Design the upper skin of a camera quadcopter. Axes: x left, y aft, z up, in mm; the nose is at y −131 and the tail at y 82.

- Lower shell: seam at z 77.5 (nose), 57.5 (flanks), 33.5 (tail). Six 2 mm thread-forming screws from below at (±32, −101), (±33.5, −78), (±31, 72). The lower shell's bosses end at z 70.6, and at z 29.6 for the last pair.
- Arm roots need openings at y −70 to −42, z 70.1 to 83.7, and y 41 to 68, z 28.3 to 41.9.
- Battery, 47 wide, z 41.5 to 91.6 at y 75.3, slides in from the tail. Each of its walls draws in by 0.5° toward its nose at y −26.5. Its two sprung hooks, 14 high about z 73.5, reach x ±25 with their aft faces at y 64.8. Each pulls 72 N in a parcel shock. Their finger pads stand out through the flanks from y 66.7 aft, z 62.2 to 84.8.
- Camera tray: two screws at (0, 33) and (0, 46.5), top z 95.2.
- Windows Ø11.5 x 0.6: upward at y 20 and 59.5; sideways at the same y, z 97.
- A dark band fills the nose, and a grille the roof inlet at y −19.5.
- Two rear camera collars, with spigots of Ø17.5, plug into pods that end at y 85, about x ±24, z 33.5.

A payload of 8.5 N rests on the roof. Air must enter, and some of it leaves at the tail, under the battery. Yearly need: 50,000.

The payload and the battery's pull are the only loads given for this skin. PC-ABS at 1.4 mm is enough, moulded with one slide for each flank and one for the tail. The flanks lean 1.2° to leave the mould.

A low ridge along the roof gives the upward windows a flat seat. Oval swellings do the same for the side windows.

Inside, guide ribs steer the battery. Two ramped rails end 0.1 mm above its nose and hold its plug level. Behind each hook a rib stands about 1.4 mm in from the wall. At 72 N it bends at about 22 MPa (6 x 72 N x 0.9 mm / (14 mm x 1.12² mm²)), under half the plastic's strength.

Two ribs on each flank end in tongues that reach 2.8 mm past the seam, behind the lower shell's wall, and line the halves up. Screw bosses are 4.2 mm across at the tip. Air enters by the 46 x 4.6 mm roof slot and five slots in each flank.

The part in CadQuery (millimetres):

```python
"""Top shell. Hood, roof, upper flanks and the upper halves of the rear bulges."""

import math
import cadquery as cq

WALL, LEAN, SEAM_GAP = 1.4, 1.2, 0.3
ROOT_R = 0.5
NOSE_SEAM, FLANK_SEAM, TAIL_SEAM = 77.5, 57.5, 33.5
TAIL_Y, TAIL_LEAN = 82, 4
HOOD_END, WAIST, VENT_FOOT, VENT_TOP = (-54, 42, 81, 99.6, 0, 10.5, 16), (-42, 28.1, 92, 99.8, 4, 4.2, 12), (-22.5, 28.1, 86, 100, 0, 10.5, 16), (-16.5, 28.1, 87, 106.6, 0, 14.7, 19)
TOP_LINES = (
    ((-131, 6, 79, 83.5, 0, 3, 3), (-129.5, 12.5, 79, 88, 0, 5.2, 6), (-126.5, 20, 79, 91.4, 0, 7.2, 10), (-122, 28, 79, 94, 0, 8.5, 14), (-117.5, 34, 79.5, 95.4, 0, 9.8, 16),
     (-112, 38, 80, 96.4, 0, 10.2, 16), (-103, 40.7, 80.5, 97.5, 0, 10.5, 16), (-88, 42.2, 81, 98.6, 0, 10.5, 16), (-70, 42.5, 81, 99.3, 0, 10.5, 16), HOOD_END),
    (HOOD_END, (-51, 38.5, 87.5, 99.6, 5.5, 5.6, 14.5), (-47, 33.9, 90.3, 99.7, 6.5, 4.2, 13), WAIST),
    (WAIST, (-32, 28.1, 88.5, 99.9, 1, 7.7, 15), VENT_FOOT),
    (VENT_FOOT, VENT_TOP),
    (VENT_TOP, (20, 27.7, 87, 106.6, 0, 14.7, 19), (58, 26.9, 87, 106.6, 0, 14.7, 18.5), (66.5, 26.7, 87.5, 106.1, 0, 13.7, 18), (73, 26.5, 89, 103.5, 0, 10.3, 18), (77.5, 26.3, 90, 98.8, 0, 6.5, 19), (84, 26.1, 88.5, 93, 0, 3.6, 20)),
)
BELLY_Z = 27
BELLY_LINES = (((-60, 28.5, 32.5, 23.6, 0, 8.7, 25), (-51, 28.5, 33, 25.2, 0, 7.6, 25), (-42, 28.5, 33.2, BELLY_Z, 0, 6, 25), (-16.5, 28.5, 33.2, BELLY_Z, 0, 6, 25),
                (20, 28.1, 33.2, BELLY_Z, 0, 6, 25), (58, 27.3, 33, BELLY_Z, 0, 5.8, 24), (84, 26.5, 33, BELLY_Z, 0, 5.8, 23)),)
BULGE_LINES = ((39, 18, 24, 29.5, 43, 0.6), (42, 16.5, 28.5, 26.5, 47.5, 0.62), (46, 15, 34.8, 22.5, 51, 0.68), (51, 14, 39.8, 20, 53.3, 0.76), (57, 13.5, 42, 19.3, 54.6, 0.8),
               (64, 13.5, 41.7, 19.6, 54.3, 0.76), (72, 13.8, 38.8, 21, 50.5, 0.65), (80, 14, 35.8, 22.5, 45.3, 0.57), (85, 13.7, 34.3, 23.2, 43.8, 0.55))
RIDGE_Y, RIDGE_L, RIDGE_W, RIDGE_TOP = 40, 62, 22, 107.4
TOP_VENT_Y = -19.5
TOP_VENT_L = 46
TOP_VENT_W = 4.6
UPPER_VENTS = dict(start=(-8.2, 80.3), end=(-14.5, 62.5), width=1.8, pitch=8.8, count=5)
TAIL_VENT_TOP = 39.3
SHELL_SCREWS = ((32, -101, 65, 69), (33.5, -78, 65, 69), (31, 72, 21.2, 28))  # x, y, z of the lower shell's outside, z under the head
GUIDE_RIBS = ((-19.5, 23.35), (30, 23.8))
TONGUE_H = 2.8
ROOF_RAIL_X, ROOF_RAIL_Y = 17.5, (-15.5, -8, 4)  # ramps that hold the battery's nose down
FRONT_EYE, BARREL_D, BARREL_BACK = (30, -123.5, 76.7), 15.4, -112
BAND_OUTLINE = ((11.5, NOSE_SEAM, 5), (21, 69.3, 4), (30, 69.3, 0), (30, 83.7, 0), (0, 82.7, 200))  # x, z, corner radius
ROOF_EYES_Y, SIDE_EYE_X, SIDE_EYE_Z, SIDE_BOSS_D = (20, 59.5), (27.2, 26.6), 97, 14
WINDOW_D, WINDOW_T, EYE_BORE = 11.5, 0.6, 9.4
TRAY_T = 1.4
TRAY_SCREWS_Y = (33, 46.5)
TRAY_SEAT = 93.8
PIVOT = {"front": (33, -58, 70.5), "rear": (33, 56, 28.7)}
KNUCKLE_H = 12.8
KNUCKLE_GAP = 0.4
PACK_W = 47
PACK_Z = 41.5
PACK_TOP = 91.6
PACK_BACK = 75.3
PACK_R = (3, 10.5)
PACK_DRAFT = 0.5
CATCH_Z = 73.5
CATCH_H = 22.6
CATCH_PAD_Y = 66.7
CATCH_HOOK = 25
SIDES = (1, -1)
UP = (0, 0, 1)


def tan(angle):
    return math.tan(math.radians(angle))


def both(points):
    """Each point, and its mirror image in x."""
    return [(side * x, *rest) for x, *rest in points for side in SIDES]


def symmetric(half):
    return [*half, *((-x, *rest) for x, *rest in reversed(half) if x)]


def loft(wires, ruled=False):
    return cq.Workplane(obj=cq.Solid.makeLoft(wires, ruled))


def turned(profile, at=(0, 0, 0), way=UP):
    """A solid of revolution from (radius, height) corners."""
    solid = cq.Workplane("XZ").polyline(profile).close().revolve(360, (0, 0, 0), (0, 1, 0)).val()
    return cq.Workplane(obj=solid.moved(cq.Plane(at, (0, 1, 0), way).location))


def post(at, d, root, tip, draft=1.0):
    """An upright pin, d across at its tip and thicker toward its root."""
    return turned([(0, tip), (d / 2, tip), (d / 2 + abs(root - tip) * tan(draft), root), (0, root)], (*at, 0))


def rib(xs, ys, root, tip, draft=1.0):
    """An upright block, of that plan at its tip and thicker toward its root."""
    (x0, x1), (y0, y1) = sorted(xs), sorted(ys)

    def plan(z, g):
        return cq.Wire.makePolygon([cq.Vector(*p) for p in ((x0 - g, y0 - g, z), (x1 + g, y0 - g, z), (x1 + g, y1 + g, z), (x0 - g, y1 + g, z))], close=True)

    return loft([plan(tip, 0), plan(root, abs(root - tip) * tan(draft))], ruled=True)


def across(outline, x0=-60, x1=60):
    """A side outline (y, z), drawn out from x0 to x1."""
    return cq.Workplane("YZ", origin=(x0, 0, 0)).polyline(outline).close().extrude(x1 - x0)


def rounded(corners, plane="XY", origin=(0, 0, 0)):
    """A closed outline through (u, v, corner radius)."""
    points, marks = [cq.Vector(u, v, 0) for u, v, _ in corners], []
    for k, point in enumerate(points):
        back, ahead, radius = (points[k - 1] - point).normalized(), (points[(k + 1) % len(points)] - point).normalized(), corners[k][2]
        half = back.getAngle(ahead) / 2
        mark = [point + back * (radius / math.tan(half)), point + (back + ahead).normalized() * (radius / math.sin(half) - radius), point + ahead * (radius / math.tan(half))]
        marks.append([(p.x, p.y) for p in mark])
    outline = cq.Workplane(plane, origin=origin).moveTo(*marks[0][0])
    for k, (start, middle, end) in enumerate(marks):
        if k:
            outline = outline.lineTo(*start)
        if corners[k][2]:
            outline = outline.threePointArc(middle, end)
    return outline.close()


def oblong(length, width, radius, origin):
    return rounded([(u * length / 2, v * width / 2, radius) for u, v in ((1, 1), (-1, 1), (-1, -1), (1, -1))], origin=origin).val()


def faired(rows, count, size=3):
    """Rows at even steps, on curves that pass through the given ones and never overshoot them."""
    if len(rows) == 2:
        return list(rows)
    steps = [math.hypot(b[0] - a[0], max(abs(v - u) for u, v in zip(a[1:size], b[1:size]))) for a, b in zip(rows, rows[1:])]
    rates = [[(v - u) / h for u, v in zip(a, b)] for a, b, h in zip(rows, rows[1:], steps)]
    slopes = [rates[0], *([2 * p * q / (p + q) if p * q > 0 else 0 for p, q in zip(a, b)] for a, b in zip(rates, rates[1:])), rates[-1]]
    out = []
    for i in range(count - 1):
        s, k = i * sum(steps) / (count - 1), 0
        while s > steps[k]:
            s, k = s - steps[k], k + 1
        t, h = s / steps[k], steps[k]
        out.append([(1 + 2 * t) * (1 - t) ** 2 * a + t * (1 - t) ** 2 * h * p + t * t * (3 - 2 * t) * b + t * t * (t - 1) * h * q for a, b, p, q in zip(rows[k], rows[k + 1], slopes[k], slopes[k + 1])])
    return [*out, rows[-1]]


def arch(y, foot, base, half, shoulder, crown, tuck, rise, flat):
    """A section at y with two straight flanks and a crown between them."""
    lean = (foot - half) / abs(shoulder - base)
    curve = [(half, shoulder), (half - tuck - lean * rise, shoulder + math.copysign(rise, crown - base)), (flat, crown), (0, crown)]
    right, left = [[cq.Vector(side * u, y, v) for u, v in [(foot, base), *curve]] for side in SIDES]
    return cq.Wire.assembleEdges([
        cq.Edge.makeLine(right[0], right[1]),
        cq.Edge.makeBezier(right[1:]),
        cq.Edge.makeBezier(left[:0:-1]),
        cq.Edge.makeLine(left[1], left[0]),
        cq.Edge.makeLine(left[0], right[0]),
    ])


def skin(lines, base, datum, wall=0.0):
    """The body that a table of lines describes, from the level base to its crown; half widths hold at the level datum. With wall: the room inside."""
    way, given = math.copysign(1, lines[0][0][3] - base), sorted({row for run in lines for row in run})
    slopes = [max((b[1] - a[1]) / (b[0] - a[0]), way * (b[3] - a[3]) / (b[0] - a[0]), key=abs) for a, b in zip(given, given[1:])]
    mitre = {row: math.tan(math.atan(max(slopes[max(k - 1, 0):k + 1], key=abs)) / 2) for k, row in enumerate(given)}
    mitre[given[0]] = 1

    def section(y, half, shoulder, crown, tuck, rise, flat, shift):
        inner_shoulder, inner_crown = shoulder - way * wall * (0.25 + math.tan(math.atan2(tuck, rise) / 2)), crown - way * wall
        shrink = (inner_crown - inner_shoulder) / (crown - shoulder)
        low = base - way * wall

        def width(z):
            return half - wall - way * (z - datum) * tan(LEAN)

        return arch(y + wall * shift, width(low), low, width(inner_shoulder), inner_shoulder, inner_crown, tuck * shrink, rise * shrink, flat * (half - wall) / half)

    runs = [[section(*row) for row in faired([(*row, mitre[row]) for row in run], 2 * len(run) + 4 * (len(run) > 4), 4)] for run in lines]
    sides = [face for run in runs for face in cq.Solid.makeLoft(run, len(run) == 2).Faces() if face.geomType() != "PLANE" or abs(face.normalAt().y) < 0.999]
    ends = [cq.Face.makeFromWires(runs[0][0]), cq.Face.makeFromWires(runs[-1][-1])]
    return cq.Workplane(obj=cq.Solid.makeSolid(cq.Shell.makeShell([*sides, *ends])).fix())


def bulge(side, wall=0.0):
    def section(y, x0, x1, z0, z1, full):
        x, half, edges = side * (x0 + x1) / 2, (x1 - x0) / 2 - wall, []
        for high, way in ((z1 - wall - TAIL_SEAM, 1), (z0 + wall - TAIL_SEAM, -1)):
            curve = [(half, 0), (half - abs(high) * full * tan(2), high * full), (half * full, high), (0, high)]
            edges += [cq.Edge.makeBezier([cq.Vector(x + way * turn * u, y, TAIL_SEAM + v) for u, v in curve[::turn]]) for turn in SIDES]
        return cq.Wire.assembleEdges(edges)

    rows = [list(row) for row in BULGE_LINES]
    for row, before, after in zip(rows, (BULGE_LINES[0], *BULGE_LINES), (*BULGE_LINES[1:], BULGE_LINES[-1])):
        row[0] += wall * math.tan(math.atan((after[2] - before[2]) / (after[0] - before[0])) / 2)
    rows[-1][0] += wall
    return loft([section(*row) for row in faired(rows, 14, 5)])


def tail_y(z):
    return TAIL_Y - abs(z - TAIL_SEAM) * tan(TAIL_LEAN)


def behind_tail(wall):
    return across([(tail_y(TAIL_SEAM + 90) - wall, TAIL_SEAM + 90), (2 * TAIL_Y - tail_y(TAIL_SEAM + 90) - wall, TAIL_SEAM - 90), (120, TAIL_SEAM - 90), (120, TAIL_SEAM + 90)])


def screw_boss(at, root, tip, depth):
    """Boss and pilot hole for a thread-forming screw of 2 mm."""
    return post(at, 4.2, root, tip), post(at, 1.5, tip - math.copysign(1, root - tip), tip + math.copysign(depth, root - tip), 0.8)


def flank_rib(side, x, y, root, tip):
    """A rib on the inside of a flank; at its tip it reaches in to x."""
    return rib((side * x, side * 30), (y - 0.45, y + 0.45), root, tip, 0.7)


def roots(body, feature):
    """The long edges along which a feature stands on the wall."""
    def on_wall(edge):
        if edge.Length() <= 5:
            return False
        middle = cq.Vertex.makeVertex(*edge.positionAt(0.5).toTuple())
        return middle.distance(feature.val()) < 0.01 < min(middle.distance(own) for own in feature.edges().vals())

    return body.edges().filter(on_wall)


def seam_tongue(side, x, y, way):
    """Carries a flank rib on past the seam, close behind the other shell's wall."""
    (y0, half0, *_), (y1, half1, *_) = next(pair for pair in zip(BELLY_LINES[0], BELLY_LINES[0][1:]) if pair[1][0] > y)
    wall = half0 + (half1 - half0) * (y - y0) / (y1 - y0) - WALL
    return rib((side * (x + 0.08), side * (wall - 0.17)), (y - 0.38, y + 0.38), FLANK_SEAM, FLANK_SEAM + way * TONGUE_H)


def pack_rise(y):
    """How far the battery's walls have drawn in at y, by their draft."""
    return max(PACK_BACK - y, 0) * tan(PACK_DRAFT)


FRONT_SLOT, REAR_SLOT = ((z - KNUCKLE_GAP, z + KNUCKLE_H + KNUCKLE_GAP) for _, _, z in PIVOT.values())
FLANK_STEPS = ((-40, 60), (-37, FLANK_SEAM), (35.5, FLANK_SEAM), (38, 44.5), (41, REAR_SLOT[1]))
TOP_SEAM = ((-200, NOSE_SEAM), (-70.6, NOSE_SEAM), (-70.3, FRONT_SLOT[1]), (-42.4, FRONT_SLOT[1]), *FLANK_STEPS, (68.3, REAR_SLOT[1]), (68.6, TAIL_SEAM), (160, TAIL_SEAM))


def past_seam(seam, way):
    """All that lies below (way -1) or above (1) a seam."""
    return across([*seam, (seam[-1][0], 200 * way), (seam[0][0], 200 * way)], -120, 120)


def top_body(wall=0.0):
    return skin(TOP_LINES, 31, NOSE_SEAM, wall).cut(behind_tail(wall))


def band_window():
    """The opening in the nose that the dark band fills."""
    x, _, z = FRONT_EYE
    origin = (0, BARREL_BACK, 0)
    barrels = cq.Workplane("XZ", origin=origin).pushPoints(both([(x, z)])).circle(BARREL_D / 2 + 0.1).extrude(25)
    return rounded(symmetric(BAND_OUTLINE), "XZ", origin).extrude(25).union(barrels)


def flank_slots(vents):
    (y0, z0), (y1, z1) = vents["start"], vents["end"]
    half = vents["width"] / 2

    def outline(dy):
        return [(y0 + dy - half, z0, 0.5), (y0 + dy + half, z0, 0.5), (y1 + dy + half, z1, 0.5), (y1 + dy - half, z1, 0.5)]

    return [rounded(outline(k * vents["pitch"]), "YZ", (side * 25.3, 0, 0)).extrude(side * 5) for k in range(vents["count"]) for side in SIDES]


def top_vent(draft=1.0):
    """The slot in the step of the roof; it narrows upward by the draft."""
    def outline(z, inset):
        return oblong(TOP_VENT_L - 2 * inset, TOP_VENT_W - 2 * inset, 2 - inset, (0, TOP_VENT_Y, z))

    return loft([outline(z, (z - 100) * tan(draft)) for z in (88, 112)], ruled=True)


def eye_seat(at, way, depth, bore=EYE_BORE):
    """A bore for a camera's view, with a step for its window."""
    return turned([(0, 3), (WINDOW_D / 2 + 0.05, 3), (WINDOW_D / 2 + 0.05, -WINDOW_T), (bore / 2, -WINDOW_T), (bore / 2 - depth * tan(1), -depth), (0, -depth)], at, way)


SIDE_EYES = [((side * x, y, SIDE_EYE_Z), (side, 0, 0)) for x, y in zip(SIDE_EYE_X, ROOF_EYES_Y) for side in SIDES]
UP_EYES = [((0, y, RIDGE_TOP), UP) for y in ROOF_EYES_Y]


def tunnel_mouth():
    half, low, high = PACK_W / 2 + SEAM_GAP, PACK_Z - SEAM_GAP, PACK_TOP + SEAM_GAP
    upper, lower = (r + SEAM_GAP for r in PACK_R)
    return rounded([(half, high, upper), (-half, high, upper), (-half, low, lower), (half, low, lower)], "XZ", (0, PACK_BACK, 0)).extrude(-15)


def catch_notches():
    front = CATCH_PAD_Y - SEAM_GAP
    return [cq.Workplane(origin=(side * 27, front, CATCH_Z)).box(10, 90 - front, CATCH_H + 2 * SEAM_GAP, centered=(True, False, True)) for side in SIDES]


def tail_vents():
    outlines = [[(-3.8, TAIL_VENT_TOP), (3.8, TAIL_VENT_TOP), (3.9, 30), (-3.9, 30)], *([(side * x, z) for x, z in ((5.4, TAIL_VENT_TOP), (12.4, TAIL_VENT_TOP), (12.5, 30), (5.3, 30))] for side in SIDES)]
    return [cq.Workplane("XZ", origin=(0, 78, 0)).polyline(outline).close().extrude(-5) for outline in outlines]


def roof_rail(side):
    """Stands 0.1 over the battery's nose, and rises toward the tail as a lead-in."""
    front, knee, end = ROOF_RAIL_Y

    def low(y):
        return PACK_TOP - pack_rise(y) + 0.1

    ramp = across([(front - 2, low(front - 2)), (knee, low(knee)), (end + 2, low(knee) + 3), (end + 2, 80), (front - 2, 80)])
    rail = rib((side * (ROOF_RAIL_X - 0.45), side * (ROOF_RAIL_X + 0.45)), (front, end), 107, PACK_TOP - 1, 0.7)
    return rail.edges().filter(lambda edge: abs(edge.tangentAt(0.5).z) > 0.95).fillet(0.4).cut(ramp)


ridge = loft([oblong(w, RIDGE_L - RIDGE_W - 1 + w, w / 2 - 0.05, (0, RIDGE_Y, z)) for w, z in ((RIDGE_W + 3, RIDGE_TOP - 5), (RIDGE_W + 2, RIDGE_TOP - 2.6), (14.5, RIDGE_TOP))], ruled=True)
swell = ((0, -0.6, -0.6), (0.8, 0, 0), (3.5, 0.9, 0.4), (7, 2.6, 0.9), (12, 5.5, 1.6))  # depth, and growth along the body and in height
eye_bosses = [
    loft([cq.Workplane(cq.Plane(at, (0, 1, 0), way)).workplane(offset=-depth).ellipse(SIDE_BOSS_D / 2 + dy, SIDE_BOSS_D / 2 + dz).val() for depth, dy, dz in swell], ruled=True)
    for at, way in SIDE_EYES
]
bosses = [screw_boss((x, y), 95 if y < 0 else 54, seat + 1.6, 11) for x, y, _, seat in both(SHELL_SCREWS)] + [screw_boss((0, y), 108, TRAY_SEAT + TRAY_T, 6.5) for y in TRAY_SCREWS_Y]
ribs = [flank_rib(side, x, y, 107, FLANK_SEAM) for y, x in GUIDE_RIBS for side in SIDES] + [roof_rail(side) for side in SIDES]
ribs += [flank_rib(side, CATCH_HOOK - 0.9, CATCH_PAD_Y - 0.98, 107, CATCH_Z - 9) for side in SIDES]

shell = top_body().cut(tunnel_mouth())
for solid in [bulge(1), bulge(-1), ridge, *eye_bosses]:
    shell = shell.union(solid)
for room in [top_body(WALL), bulge(1, WALL), bulge(-1, WALL), past_seam(TOP_SEAM, -1)]:
    shell = shell.cut(room)

# bosses and ribs end halfway through the wall
mid_top = top_body(WALL / 2)
mid_bulges = {side: bulge(side, WALL / 2) for side in SIDES}
for boss, _ in bosses:
    x, y, z = boss.val().Center().toTuple()
    shell = shell.union(boss.intersect(mid_bulges[1 if x > 0 else -1] if z < FLANK_SEAM else mid_top))
for feature in ribs:
    feature = feature.intersect(mid_top)
    shell = shell.union(feature)
    shell = roots(shell, feature).fillet(ROOT_R)
for y, x in GUIDE_RIBS:
    for side in SIDES:
        shell = shell.union(seam_tongue(side, x, y, -1))

openings = [pilot for _, pilot in bosses]
openings += [band_window(), top_vent(), *flank_slots(UPPER_VENTS), *catch_notches(), *tail_vents()]
openings += [*(eye_seat(*eye, 12) for eye in SIDE_EYES), *(eye_seat(*eye, 4) for eye in UP_EYES)]
for opening in openings:
    shell = shell.cut(opening)

result = shell
```
